Each flipper of the robot has a free-running wheel at both ends of its outer side, 80 a year altogether. It carries the outer edge of the flipper's belt and is what people see from the side.

Put z = 0 at the wheel's inner side, 0.5 mm off the flipper's arm. The hub is a finished metal cup with a bearing in it: a flange 56 mm in diameter from z = 0 to 2.5, then a 41 mm spigot up to z = 11. Four M3 countersunk screws on a 48 mm circle come through its flange from the arm's side.

The belt reaches to z = 15.5 and must not wander outward. Its inside runs at 67.55 mm radius, with half-round teeth of 5 mm radius, 3.5 high, 24 to a turn. The lugs meet the floor at 80 mm radius, and the wheel must never touch it.

Loads are the belt's pull and blows from steps and rubble. There is no lubrication, and plenty of grit.

Turned acetal suits this wheel: it runs dry against the belt, takes blows without denting and needs no mould.

The rim covers the belt from z = 0 to 16. A flange behind it, 152 mm in diameter and 6.5 mm thick, keeps the belt from wandering outward, with 0.5 mm to spare, and stays 4 mm off the floor. From the flange's lip the outer face dishes in to a flat round the hub, so the bearing's end lies protected about 13 mm deep.

Left solid under the dish, the wheel would be heavy. The back is hollowed in four steps that follow the dish, out to a 123 mm bore in the rim. That leaves 2.3 mm under the 24 tooth grooves, which have 0.25 mm play round the teeth.

The cup's spigot sits in a 41 mm bore. Acetal threads would strip with repeated bearing changes, so the boss takes four M3 inserts, in holes 6.5 mm deep.

The model, in CadQuery:

```python
"""Outer wheel."""

import math
import cadquery as cq

INSERT_HOLE = 4
BELT_PITCH, WHEEL_GROOVES = 18, 24
PITCH_R = BELT_PITCH * WHEEL_GROOVES / math.tau
PLY_DEPTH = 1.2
WHEEL_R = PITCH_R - PLY_DEPTH
TOOTH_R = 5
TOOTH_H = 3.5
TOOTH_PLAY = 0.25
RIM_BORE = 123
DISC_D = 152
DISC_LIP_D = 136
DISC_LIP_T = 6.5
DISH_R = 220
WHEEL_BOSS_D = 56
CUP_D = 41
CUP_FLANGE_T = 2.5
CUP_PCD = 48
INSERT_DEPTH = 6.5
OUTER_H, OUTER_FLAT_D, OUTER_FLAT_Z, OUTER_STEPS = 22.5, 44, 11, [(WHEEL_BOSS_D, 8.5), (70, 10.5), (96, 13.5), (108, 15)]  # the steps under the dish, diameter and height
EDGE_R = 4


def wheel_grooves(start, end):
    return (
        cq.Workplane("XY", origin=(0, 0, start))
        .polarArray(WHEEL_R - TOOTH_H + TOOTH_R, 0, 360, WHEEL_GROOVES)
        .circle(TOOTH_R + TOOTH_PLAY)
        .extrude(end - start)
    )


def make_outer_wheel():
    """The dished outer wheel at each end of a flipper: its rim carries the belt's outer edge, and the flange beyond keeps the belt on. z = 0 is the inner side, beside the flipper's arm."""
    back, flat = OUTER_H - DISC_LIP_T, (OUTER_FLAT_D / 2, OUTER_FLAT_Z)
    wheel = (
        cq.Workplane("XZ")
        .moveTo(*flat)
        .lineTo(CUP_D / 2, OUTER_FLAT_Z)
        .lineTo(CUP_D / 2, CUP_FLANGE_T)
        .lineTo(RIM_BORE / 2, CUP_FLANGE_T)
        .lineTo(RIM_BORE / 2, 0)
        .lineTo(WHEEL_R, 0)
        .lineTo(WHEEL_R, back)
        .lineTo(DISC_D / 2, back)
        .lineTo(DISC_D / 2, OUTER_H - EDGE_R)
        .radiusArc((DISC_D / 2 - EDGE_R, OUTER_H), -EDGE_R)
        .lineTo(DISC_LIP_D / 2, OUTER_H)
        .radiusArc(flat, -DISH_R)
        .close()
        .revolve(360, (0, 0), (0, 1))
    )
    cup_screws = (
        cq.Workplane("XY", origin=(0, 0, CUP_FLANGE_T))
        .polarArray(CUP_PCD / 2, 0, 360, 4)
        .circle(INSERT_HOLE / 2)
        .extrude(INSERT_DEPTH)
    )
    wheel = wheel.cut(cup_screws)
    for diameter, height in OUTER_STEPS:
        step = (
            cq.Workplane("XZ")
            .polyline([(diameter / 2, 0), (RIM_BORE / 2, 0), (RIM_BORE / 2, height), (diameter / 2, height)])
            .close()
            .revolve(360, (0, 0), (0, 1))
        )
        wheel = wheel.cut(step)
    return wheel.cut(wheel_grooves(0, back))


result = make_outer_wheel()
```
